An easel's three legs end in bare steel that would scratch a floor and slide on it. Design what goes on those ends.

The leg is square tube, 25 mm outside with 2 mm corner radii and a 0.8 mm wall, sawn square and powder coated, which adds about 0.15 mm to its width. Take the sawn end as datum; the lowest 100 mm of the leg is free of other parts.

Legs meet the floor at a slant, up to 19° from upright, and not all in the same direction. With a board on the stand and a hand leaning on it, one foot carries up to about 110 N. The stand is dragged, lifted and put down on hard floors and carpet, and the foot must not stay behind. It is fitted by hand on the assembly line, without glue. We need 90,000 a year.

Grip on the floor and grip on the tube both call for a soft material, so this is a one-piece TPE cap, injection moulded.

The bore is 24 mm square at the bottom and 24.3 mm at the rim, so the 25 mm tube stretches it all the way up its 16 mm depth. A ring 2 mm high, 10 mm above the floor of the bore, narrows it to 23.6 mm and adds grip. A 0.8 mm chamfer at the rim starts the tube by hand.

Because the leg slants, the cap stands on an edge. Its outer edges, all but the rim, are rounded to 4 mm, so it rests on a curve whichever way it leans.

The outside has 1° of draft and the bore 0.5°, both opening towards the rim. The soft ring stretches off the core. The floor is 3 mm thick, with no steel insert, so a sharp tube end may in time cut through.

CAD program (FreeCAD, mm):

```python
"""Foot. A soft cap, stretched over the end of the 25 mm square tube."""

import math

import FreeCAD as App
import Part
from FreeCAD import Vector

TUBE, TUBE_R = 25, 2
FOOT_W, FOOT_H, FOOT_R, FOOT_DRAFT = 29, 19, 4, 1
FOOT_FLOOR, FOOT_GRIP, BORE_DRAFT = 3, 0.5, 0.5
FOOT_LEAD, BEAD_Z, BEAD_W, BEAD_H = 0.8, 10, 2, 0.2  # lead-in, and a gripping ring in the bore

Z_AXIS = Vector(0, 0, 1)


def square(width, z):
    h = width / 2
    return Part.makePolygon(
        [Vector(-h, -h, z), Vector(h, -h, z), Vector(h, h, z), Vector(-h, h, z), Vector(-h, -h, z)]
    )


def rounded_block(width, radius, height, z):
    block = Part.makeBox(width, width, height, Vector(-width / 2, -width / 2, z))
    uprights = [e for e in block.Edges if e.BoundBox.ZLength > height / 2]
    return block.makeFillet(radius, uprights)


def tapered_bore(width, radius, depth, draft):
    half = width / 2
    centre = half - radius
    growth = depth * math.tan(math.radians(draft))
    profile = Part.makePolygon(
        [
            Vector(-half, -centre, 0),
            Vector(half, -centre, 0),
            Vector(half + growth, -centre, depth),
            Vector(-half - growth, -centre, depth),
            Vector(-half, -centre, 0),
        ]
    )
    slab = Part.Face(profile).extrude(Vector(0, 2 * centre, 0))
    corner = Part.makeCone(
        radius, radius + growth, depth, Vector(centre, centre, 0), Z_AXIS, 90
    )
    parts = [slab.rotated(Vector(0, 0, 0), Z_AXIS, 90)]
    parts += [corner.rotated(Vector(0, 0, 0), Z_AXIS, 90 * i) for i in range(4)]
    return slab.multiFuse(parts).removeSplitter()


top_z = FOOT_H - FOOT_FLOOR
top_w = FOOT_W + 2 * FOOT_H * math.tan(math.radians(FOOT_DRAFT))
foot = Part.makeLoft([square(FOOT_W, -FOOT_FLOOR), square(top_w, top_z)], True, True)
foot = foot.makeFillet(FOOT_R, [e for e in foot.Edges if e.CenterOfMass.z < top_z - 0.1])

bore = tapered_bore(TUBE - 2 * FOOT_GRIP, TUBE_R - FOOT_GRIP, top_z, BORE_DRAFT)
foot = foot.cut(bore).removeSplitter()
rim = max(foot.Faces, key=lambda f: f.CenterOfMass.z)
mouth = min(rim.Wires, key=lambda w: w.Length)
foot = foot.makeChamfer(FOOT_LEAD, mouth.Edges)

crest = FOOT_GRIP + BEAD_H
bead = rounded_block(TUBE, TUBE_R, BEAD_W, BEAD_Z).cut(
    rounded_block(TUBE - 2 * crest, TUBE_R - crest, BEAD_W, BEAD_Z)
)

result = foot.fuse(bead).removeSplitter()
Part.show(result)
```
